Three springs tie a brake's armature to its hub. Together they pass 0.8 N m without any play, and they draw the armature back when the brake is released. Design one; 15,000 a year.

Datum: the midpoint between its two 2 mm rivets, which are 13.6 apart. One rivet holds it to the hub, the other to the armature, and their heads are 3.5 across. The line through the rivets passes 11.8 from the shaft's axis, and a round nose of radius 8 stands on that axis. With the brake open both ends lie in one plane and the spring is unloaded. Closing moves one end 0.2 out of that plane, the ends staying parallel, and there the spring must pull back with 20 to 30 N. It flexes once at every stop, dry, at up to 115 °C.

Torque runs along the spring: 0.8/(3 x 0.0118) = 23 N of push or pull. Across a rivet hole 6 − 2.1 = 3.9 wide and 0.5 thick that is only 12 MPa, so bending sets the sizes.

The two ends stay parallel, so the strip bends in an S. Taking 11 mm as its free length, a little more than the 10.1 between the rivet heads, a section of 6 x 0.5 gives 12 x 190,000 x 0.0625 x 0.2/11³ = 21 N. The stress is close to 500 MPa, which hard-rolled 301 stainless takes again and again.

It is blanked flat from strip with two 2.1 holes. Flat is also its free shape, so no forming step can spread the force. The ends are rounded to R3 about the holes, and the inner edge passes the nose by 0.8. Tumbling takes off the burrs, where cracks would start.

CAD program (OpenSCAD, mm):

```openscad
// Leaf spring. As it sits in the closed brake: the armature holds its end at -x down by the brake's gap, with about 22 N at 500 MPa.

$fn = 96;
eps = 0.01;

BRAKE_GAP = 0.2;
LEAVES = 3;
LEAF_T = 0.5;
LEAF_W = 6;
LEAF_RAMP = 7;
RIVET_R = 13.6;
RIVET_HOLE_D = 2.1;
LEAF_SPAN = 2 * RIVET_R * sin(180 / LEAVES / 2);

tip = (LEAF_SPAN + LEAF_W) / 2 + eps;
ramp = LEAF_RAMP / 2;
underside = [[-tip, 0], [-ramp, 0], [ramp, BRAKE_GAP], [tip, BRAKE_GAP]];

module side_profile() {
    polygon(concat(
        underside,
        [for (i = [len(underside) - 1 : -1 : 0]) underside[i] + [0, LEAF_T]]
    ));
}

module outline() {
    difference() {
        hull()
            for (x = [-1, 1] * LEAF_SPAN / 2)
                translate([x, 0]) circle(d = LEAF_W);
        for (x = [-1, 1] * LEAF_SPAN / 2)
            translate([x, 0]) circle(d = RIVET_HOLE_D);
    }
}

module leaf() {
    intersection() {
        rotate([90, 0, 0])
            linear_extrude(height = 2 * LEAF_W, center = true)
                side_profile();
        linear_extrude(height = 2 * LEAF_W, center = true)
            outline();
    }
}

leaf();
```
